A reception robot carries its battery low in the base, in a shallow tray whose lips hold it fore and aft. One part must keep the pack down and stop it sliding sideways; it also carries a small circuit board.

- Pack: 180 mm wide, 76 deep, 130 high, 3.2 kg. A foam pad on top is 2 mm thick when squeezed.
- On the pack's top, sockets begin 24 mm in front of the middle and a fuse holder 24.5 mm behind it. Both must stay free.
- The tray's floor runs out to 114 mm each side of the middle. The deck under it has M4 threads 105 mm out, 10 mm before and behind the middle.
- Board: 84 x 36 mm, with holes 5 mm in from its edges, above the pack.
- Jolts of 2 g in a van. The pack must come out for replacement. 60 a year.

Two g on 3.2 kg is 63 N, or 16 N for each of four screws, so a light strip is enough. It is S235, 1.5 mm thick, laser-cut, bent into a hat shape and zinc-plated.

The free band between sockets and fuse is 48.5 mm; a 40 mm strip leaves about 4 mm on each side. The top's underside sits 132 mm above the tray floor, so it presses on the squeezed pad and not on the hard case. The legs stand 1 mm clear of the pack at each side, which lets the strap drop over it despite scatter in case and bends.

The feet reach 114 mm out, with 4.5 mm holes over the deck's threads, so the same screws clamp the tray. Four 4.2 mm holes in the top, at 74 x 26 mm, take press-in standoffs for the board. They are drilled after bending and keep 4.9 mm to the strip's edge.

The model, in build123d:

```python
"""Battery strap."""

from build123d import *

BATTERY = (180, 76, 130)
TRAY_T = 1.5
STRAP_W, STRAP_PAD, STRAP_HOLES = 40, 2, [(x, y) for x in (105, -105) for y in (10, -10)]
STRAP_PLAY = 1  # between each leg and the pack, which the pad holds
STRAP_X = (BATTERY[0] + TRAY_T) / 2 + STRAP_PLAY
STRAP_PATH = [(-114, 0.75), (-STRAP_X, 0.75), (-STRAP_X, BATTERY[2] + STRAP_PAD + 0.75), (STRAP_X, BATTERY[2] + STRAP_PAD + 0.75), (STRAP_X, 0.75), (114, 0.75)]
CHARGE_BOARD = (84, 36)
BOARD_HOLE_IN = 5
CLINCH_D = 4.2
CLEAR = {2.5: 2.9, 3: 3.4, 4: 4.5, 5: 5.5, 8: 9}
Z = Vector(0, 0, 1)
CUT = Mode.SUBTRACT
FAR = 500


def rod(d, at, along, length):
    return Solid.make_cylinder(d / 2, length, Plane(origin=at, z_dir=along))


def holes(d, places, z0=-FAR, z1=4 * FAR):
    return [rod(d, (x, y, z0), Z, z1 - z0) for x, y in places]


def folded(path, thickness, width):
    """Sheet bent about Y along a centre line of (x, z) corners, with an inner radius of one thickness."""
    with BuildPart() as part:
        with BuildSketch(Plane.XZ):
            line = [Vector(p) for p in path]
            ways = [(b - a).normalized() for a, b in zip(line, line[1:])]
            lefts = [Z.cross(w) * thickness / 2 for w in ways]
            shifts = [lefts[0], *[a + b for a, b in zip(lefts, lefts[1:])], lefts[-1]]
            make_face(Wire.make_polygon([*[p + s for p, s in zip(line, shifts)], *[p - s for p, s in zip(line, shifts)][::-1]]).edges())
            for p, s, a, b in zip(line[1:], shifts[1:], ways, ways[1:]):
                inward = s * a.cross(b).Z
                fillet(vertices().sort_by_distance(p + inward)[0], thickness)
                fillet(vertices().sort_by_distance(p - inward)[0], 2 * thickness)
        extrude(amount=width / 2, both=True)
    return part.part


def bored(listed):
    """Plain holes, listed as diameter, mouth, direction and depth."""
    add([rod(d, at - along, along, depth + 1) for d, at, along, depth in listed], mode=CUT)


def strap_bores():
    return [(CLINCH_D, Vector(x, y, BATTERY[2] + STRAP_PAD + TRAY_T), -Z, TRAY_T + 3) for x, y in board_holes(CHARGE_BOARD)]


def board_holes(size):
    return [(a * (size[0] / 2 - BOARD_HOLE_IN), b * (size[1] / 2 - BOARD_HOLE_IN)) for a in (1, -1) for b in (1, -1)]


with BuildPart() as part:
    add(folded(STRAP_PATH, TRAY_T, STRAP_W))
    add(holes(CLEAR[4], STRAP_HOLES), mode=CUT)
    bored(strap_bores())

result = part.part
```
